- Links the tilt motor's rotor of a camera turret to its shaft.
- Datum: outer face of the shaft's bearing (50 x 80 mm). Distances run outward along the shaft.
- Shaft: 40 mm, stainless, with an 8 x 7 mm key 4 mm deep in it. An M40 x 1.5 nut, 56 mm across and 8 mm wide, bears at 26 and must also clamp the bearing's inner ring through this part.
- Rotor: a plain steel ring with magnets, bore 98 mm, from 7 to 36. It has no keyway or screw holes.
- The fixed windings are 119 mm inside and start at 1.5.
- A fixed plate closes the space at 42.5.
- Peak torque 25 N m; -40 to +60 °C, dry.
- Volume: 40 a year.

With neither keyway nor holes, the rotor has to be glued. The joint is large: 25 N m at 49 mm radius over 98π x 29 mm is under 0.06 MPa. Temperature is the real danger. An aluminium hub would shrink 0.03 mm more on the radius than the ring by -40 °C and pull at a glue line only 0.05 mm thick. Steel S235 moves with the ring.

Bore and rotor seat are turned in one chucking so that the rotor runs true. A shoulder 3 mm high sets the rotor's place. It clears the windings by 7.5 mm.

Toward the bearing a boss 58 mm across touches the inner ring only. The outer end is hollowed 10 mm deep, so the nut lies inside the rotor's length. The keyway is broached right through. Zinc plating protects the rest, with the fits masked.

The model, in CadQuery:

```python
"""Rotor hub. z runs outward along the shaft; the datum, the bearing's outer face, lies at z = 153 (MOTOR_FLOOR)."""

import cadquery as cq

EDGE = 0.5  # lead-in on turned and bored edges
PLAY = 0.025
BOND = 0.05
TILT_BEARING = (50, 80, 16)  # 7010 and 6010
TILT_MOTOR = (98, 150, 25, 116, 7.5)
SMALL_NUT = (40, 56, 8, 1.5)  # DIN 70852
TILT_BEARING_X = 137
TILT_STATOR_X = 162
ROTOR_NUT_X = 179
BIG_KEY = (8, 7, 20, 4)

MOTOR_FLOOR = TILT_BEARING_X + TILT_BEARING[2]
TILT_STATOR_END = TILT_STATOR_X + TILT_MOTOR[2]
HUB_KEYWAY = SMALL_NUT[0] / 2 - BIG_KEY[3] + BIG_KEY[1] + 0.3
ROTOR_END = TILT_STATOR_END + 2


def rotor_hub_section():
    bore = SMALL_NUT[0] / 2 + 1.5 * PLAY
    rotor = TILT_MOTOR[0] / 2 - BOND
    boss = TILT_BEARING[0] / 2 + 4
    shoulder = TILT_STATOR_X - 2
    return cq.Workplane("XZ").polyline([
        (bore, MOTOR_FLOOR + 3 * EDGE),
        (bore + 3 * EDGE, MOTOR_FLOOR),
        (boss - EDGE, MOTOR_FLOOR),
        (boss, MOTOR_FLOOR + EDGE),
        (boss, shoulder - 3),
        (rotor + 3 - EDGE, shoulder - 3),
        (rotor + 3, shoulder - 3 + EDGE),
        (rotor + 3, shoulder),
        (rotor, shoulder),
        (rotor, ROTOR_END - EDGE),
        (rotor - EDGE, ROTOR_END),
        (rotor - 4 + EDGE, ROTOR_END),
        (rotor - 4, ROTOR_END - EDGE),
        (rotor - 4, ROTOR_NUT_X),
        (bore + EDGE, ROTOR_NUT_X),
        (bore, ROTOR_NUT_X - EDGE),
    ]).close()


keyway = cq.Workplane("XY", origin=(0, 0, MOTOR_FLOOR)).box(
    HUB_KEYWAY, BIG_KEY[0], ROTOR_NUT_X - MOTOR_FLOOR, centered=(False, True, False)
)
hub = rotor_hub_section().revolve(360, (0, 0), (0, 1)).cut(keyway)

result = hub
```
